This cover closes the rear half of a low robot, 820 mm wide; 200 a year. Datum is the ground under the wheel axis, x rearward, z up, in mm. It is screwed (M5) to tabs at x 179 and 209, z 81, outer faces at y ±406.5, and to posts at x 499, y ±192, top at z 179. A battery reaches z 175 up to x 497. A lift with its bellows rises inside x 284, y ±312, and a load plate turns at z 250. The bellows stands on a sheet hood of the front half, z 213 to 216, which reaches y ±338 up to x 112, and y ±314 from x 136 to its end at x 296. The front half's cover ends at x -6, and the halves fold 3.5° each way about the wheel axis at z 100. A mudguard of 119 mm radius about that axis belongs to the front half. A separate end panel fills the rear between y ±352 at z 71 and ±329 at z 175.

A shell this large, at 200 a year, suits vacuum forming: one cheap tool, and ABS sheet of 5 mm that thins to 3. The side walls draft 1.5° to release, and all openings are routed afterwards.

The rear deck lies at z 182, so its inner face clears the battery by 4 mm. Further forward the roof rises to about 235, 15 mm under the turning plate. The lift's opening ends at x 298 and y ±316, outside the bellows and, behind x 136, 2 mm outside the hood, whose edge it sinks past when the rear half folds down.

Folding sets the front edge. It stands at x 6, which makes a 12 mm seam; at roof height the fold closes 135 × sin 3.5° = 8.2 mm of it. The wheel arch has a 120 mm radius about the fold's own axis, so its 1 mm gap to the mudguard stays the same.

Six screw holes of 6.5 mm for M5 take up the scatter of a formed shell on a welded frame.

The model, in CadQuery:

```python
"""Rear cover."""

import math
import cadquery as cq


def sin(a):
    return math.sin(math.radians(a))


def cos(a):
    return math.cos(math.radians(a))


def tan(a):
    return math.tan(math.radians(a))


def across_x(half):
    """Points on one side of the x axis, and their mirror images."""
    return [*half, *[(x, -y) for x, y in half[::-1]]]


def across_y(half):
    return [*half, *[(-x, y) for x, y in half[::-1]]]


HALF_W, NOSE, NOSE_R = 410, 558, 742
ARC_X = NOSE_R - NOSE  # the nose is this cover's rear end; its arc's centre lies this far ahead of the axle, at -x
FACET_X, FACET, NOSE_CORNER_R, SIDE_CORNER_R = 368, 32, 50, 75
HEM, CREASE, DECK, SHOULDER_Z, HUMP = 71, 153, 182, 190, 235
DRAFT, LEAN, SHOULDER = 1.5, 19, 26
WALL, EDGE_R, SHOULDER_R, SEAM = 3, 7, 30, 12
RAMP_FOOT_R = 12
TAIL, TAIL_RUN, TAIL_R = (374, 226), 10, 14  # where the rear cover's raised part ends
REAR_OPENING = [(298, 316), (-30, 316)]  # leaves 26 mm or more round the lift plate; the bellows stands in that gap
OPENING_R = 7
WINDOW = [(356, HEM - 20), (338, CREASE), (329, 175)]  # the fascia's opening: y, z
WINDOW_R = 6
ARCH_R = 120  # about the axle, on which the chassis folds
SIDE_SCREW_X = (179, 209)
SIDE_SCREW_Z = 81
SIDE_SPOT_D = 13
SIDE_SPOT = 1
DECK_SPOT_D, DECK_SPOT = 17, 1
REAR_DECK_SCREW = (499, 192)  # the battery passes between their posts
COVER_HOLE = 6.5  # for M5, with room for the scatter of formed and welded pieces
WHEEL_D = 200
AXLE_Z = WHEEL_D / 2


def shifted(points, by):
    """An open polyline, moved to its left."""
    normals = [cq.Vector(a[1] - b[1], b[0] - a[0]).normalized() for a, b in zip(points, points[1:])]
    spots = [
        cq.Vector(*p) + (m + n) * (by / (1 + m.dot(n)))
        for p, m, n in zip(points, [normals[0], *normals], [*normals, normals[-1]])
    ]
    return [(v.x, v.y) for v in spots]


def nose_corner(lean=0.0):
    """The centres of the two corner arcs, and the way from the nose arc's centre to the first."""
    side = cq.Vector(FACET_X - SIDE_CORNER_R * tan(FACET / 2), HALF_W - SIDE_CORNER_R)
    out, along = cq.Vector(sin(FACET), cos(FACET)), cq.Vector(cos(FACET), -sin(FACET))
    p = side + out * (SIDE_CORNER_R - NOSE_CORNER_R) + cq.Vector(ARC_X, 0)
    reach = math.sqrt(p.dot(along) ** 2 - p.dot(p) + (NOSE_R - lean - NOSE_CORNER_R) ** 2) - p.dot(along)
    p = p + along * reach
    return p - cq.Vector(ARC_X, 0), side, p.normalized()


def plan(z, inset, lean=0.0):
    """One end of the body from above; lean sets the nose back further."""
    first, second, way = nose_corner(lean)
    out, r1, r2 = cq.Vector(sin(FACET), cos(FACET)), NOSE_CORNER_R - inset, SIDE_CORNER_R - inset
    right = [
        cq.Vector(-30, HALF_W - inset),
        second + cq.Vector(0, r2),
        second + cq.Vector(sin(FACET / 2), cos(FACET / 2)) * r2,
        second + out * r2,
        first + out * r1,
        first + (out + way).normalized() * r1,
        first + way * r1,
    ]
    a, b, bc, c, d, de, e = [(p.x, p.y) for p in right]
    a2, b2, bc2, c2, d2, de2, e2 = [(p.x, -p.y) for p in right]
    return (
        cq.Workplane("XY", origin=(0, 0, z))
        .moveTo(*a)
        .lineTo(*b)
        .threePointArc(bc, c)
        .lineTo(*d)
        .threePointArc(de, e)
        .threePointArc((NOSE - inset - lean, 0), e2)
        .threePointArc(de2, d2)
        .lineTo(*c2)
        .threePointArc(bc2, b2)
        .lineTo(*a2)
        .close()
        .val()
    )


def walls(t):
    """The drafted walls with their leaning nose and shoulders, t under the outer skin."""
    crease = CREASE - t * tan((LEAN + DRAFT) / 2)
    shoulder = SHOULDER_Z - t * tan((SHOULDER + DRAFT) / 2)
    top = HUMP + 15
    lean = (shoulder - crease) * (tan(LEAN) - tan(DRAFT))
    rows = [
        (HEM - 25, 0, 0),
        (crease, 0, 0),
        (shoulder, 0, lean),
        (top, (top - shoulder) * (tan(SHOULDER) - tan(DRAFT)), lean),
    ]
    sections = [plan(z, t + (z - HEM) * tan(DRAFT) + more, back) for z, more, back in rows]
    return (
        cq.Workplane(obj=cq.Solid.makeLoft(sections, True))
        .clean()
        .edges()
        .filter(lambda e: abs(e.Center().z - shoulder) < 0.01 and e.Center().x > 0)
        .fillet(SHOULDER_R - t)
    )


def cover_body(t):
    """The solid under the cover's outer skin (t = 0), or under its inner skin (t = WALL)."""
    rise = [(TAIL[0] + TAIL_RUN, DECK), TAIL, (-40, HUMP + 1)]
    a, b, c, d = shifted([(NOSE + 20, DECK), *rise], t)
    roof = (
        cq.Workplane("XZ")
        .polyline([a, b, c, d, (d[0], 0), (a[0], 0)])
        .close()
        .extrude(HALF_W + 20, both=True)
        .edges(cq.selectors.NearestToPointSelector((b[0], 0, b[1])))
        .fillet(RAMP_FOOT_R + t)
        .edges(cq.selectors.NearestToPointSelector((c[0], 0, c[1])))
        .fillet(TAIL_R - t)
    )
    # the rim of the deck, the tail and the hump
    return (
        walls(t)
        .intersect(roof)
        .faces()
        .filter(lambda f: abs(f.normalAt().y) < 1e-4 and f.BoundingBox().zmin > DECK - t - 0.1)
        .edges("not |Y")
        .fillet(EDGE_R - t)
    )


def window():
    """The fascia's opening, from the nose: y, z."""
    return (
        cq.Workplane("YZ", origin=(NOSE - 120, 0, 0))
        .polyline(across_y(WINDOW))
        .close()
        .extrude(140)
        .edges("|X")
        .edges(">Z")
        .fillet(WINDOW_R + 0.5)
    )


def arch():
    """The wheel's cut-out, seen from the side: x, z."""
    return (
        cq.Workplane("XZ")
        .moveTo(-ARCH_R, 0)
        .lineTo(-ARCH_R, AXLE_Z)
        .threePointArc((0, AXLE_Z + ARCH_R), (ARCH_R, AXLE_Z))
        .lineTo(ARCH_R, 0)
        .close()
        .extrude(HALF_W + 20, both=True)
    )


def lift_opening():
    return (
        cq.Workplane("XY", origin=(0, 0, DECK - 8))
        .polyline(across_x(REAR_OPENING))
        .close()
        .extrude(HUMP)
        .edges("|Z")
        .fillet(OPENING_R)
    )


side_screws = [(x, SIDE_SCREW_Z) for x in SIDE_SCREW_X]
side_holes = cq.Workplane("XZ").pushPoints(side_screws).circle(COVER_HOLE / 2).extrude(HALF_W + 10, both=True)
side_spots = cq.Workplane("XZ", origin=(0, HALF_W, 0)).pushPoints(side_screws).circle(SIDE_SPOT_D / 2).extrude(SIDE_SPOT)

deck_screws = across_x([REAR_DECK_SCREW])
deck_holes = (
    cq.Workplane("XY", origin=(0, 0, DECK - 2 * WALL))
    .pushPoints(deck_screws)
    .circle(COVER_HOLE / 2)
    .extrude(2 * WALL)
)
deck_spots = (
    cq.Workplane("XY", origin=(0, 0, DECK - DECK_SPOT))
    .pushPoints(deck_screws)
    .circle(DECK_SPOT_D / 2)
    .extrude(DECK_SPOT + 1)
)

room = cq.Workplane("XY", origin=(SEAM / 2, 0, HEM)).box(
    NOSE + 20, 2 * HALF_W + 20, HUMP, centered=(False, True, False)
)

result = (
    cover_body(0)
    .intersect(room)
    .cut(cover_body(WALL))
    .cut(lift_opening())
    .cut(window())
    .cut(arch())
    .cut(side_holes)
    .cut(side_spots)
    .cut(side_spots.mirror("XZ"))
    .cut(deck_holes)
    .cut(deck_spots)
)
```
